This nut clamps the bearings on the end of a ball screw that reverses constantly, and it must not work loose.

With x = 0 at the sleeve it presses on, and the shaft's end toward +x:

- Shaft thread M8 x 1, from x = −1.5 to 6.5; it must not be damaged by the locking.
- Sleeve face: 11.5 mm across.
- Past the thread the shaft runs on, 6 mm thick, to x = 15.5. A coupling sits on it from x = 7 onward, fitted later.
- Four fixed screw heads stand around the nut up to x = 2.5, at least 11.2 mm from the axis. A socket has to fit between them and the nut.
- A key can reach the nut from the side, through a slot-shaped window 7 mm wide. Its rounded ends are centred on x = 3.25 and x = 11.25.
- Axial load up to 1,300 N, besides the clamping force.
- Speed 3,000 rpm; clean and dry; 300 a year.

A hexagon lets a deep socket tighten the nut from the shaft's end, which stands 9 mm out of the nut. With 14 mm across flats its corners reach 8.1 mm from the axis, which leaves about 3 mm for the socket's wall beside the screw heads.

It is 6.5 mm long, runs to the end of the thread and stops 0.5 mm short of the coupling. That gives about six pitches to carry the load.

For locking, an M3 hole runs in from the middle of one flat, in line with the side window. A set screw with a brass tip presses on the shaft's thread without marking it.

I saw it from stainless 303 hexagon bar and turn it. Bearing face and thread are cut in one chucking, so that the nut presses squarely and does not bend the shaft. Both ends are bevelled at 30° to a 13.5 mm face, which covers the sleeve.

The part in CadQuery (millimetres):

```python
"""Locknut."""

import math
import cadquery as cq

JOURNAL_D = 8
LOCKNUT_L, LOCKNUT_AF, LOCKNUT_CHAMFER = 6.5, 14, 30
LOCKNUT_FACE_D, LOCKNUT_BLANK_D = LOCKNUT_AF - 0.5, LOCKNUT_AF + 4
LOCKNUT_BEVEL = (LOCKNUT_BLANK_D - LOCKNUT_FACE_D) / 2 * math.tan(math.radians(LOCKNUT_CHAMFER))

face, rim = LOCKNUT_FACE_D / 2, LOCKNUT_BLANK_D / 2
hexagon = (
    cq.Workplane("YZ")
    .polygon(6, LOCKNUT_AF / math.cos(math.radians(30)))
    .extrude(LOCKNUT_L)
)
set_screw_hole = (
    cq.Workplane("XY", origin=(LOCKNUT_L / 2, 0, LOCKNUT_AF / 2))
    .circle(3 / 2)
    .extrude(-LOCKNUT_AF / 2)
)
nut = (
    cq.Workplane("XY")
    .polyline([
        (0, JOURNAL_D / 2), (0, face), (LOCKNUT_BEVEL, rim), (LOCKNUT_L - LOCKNUT_BEVEL, rim), (LOCKNUT_L, face), (LOCKNUT_L, JOURNAL_D / 2),
    ])
    .close()
    .revolve(360, (0, 0, 0), (1, 0, 0))
    .intersect(hexagon)
    .cut(set_screw_hole)
)

result = nut
```
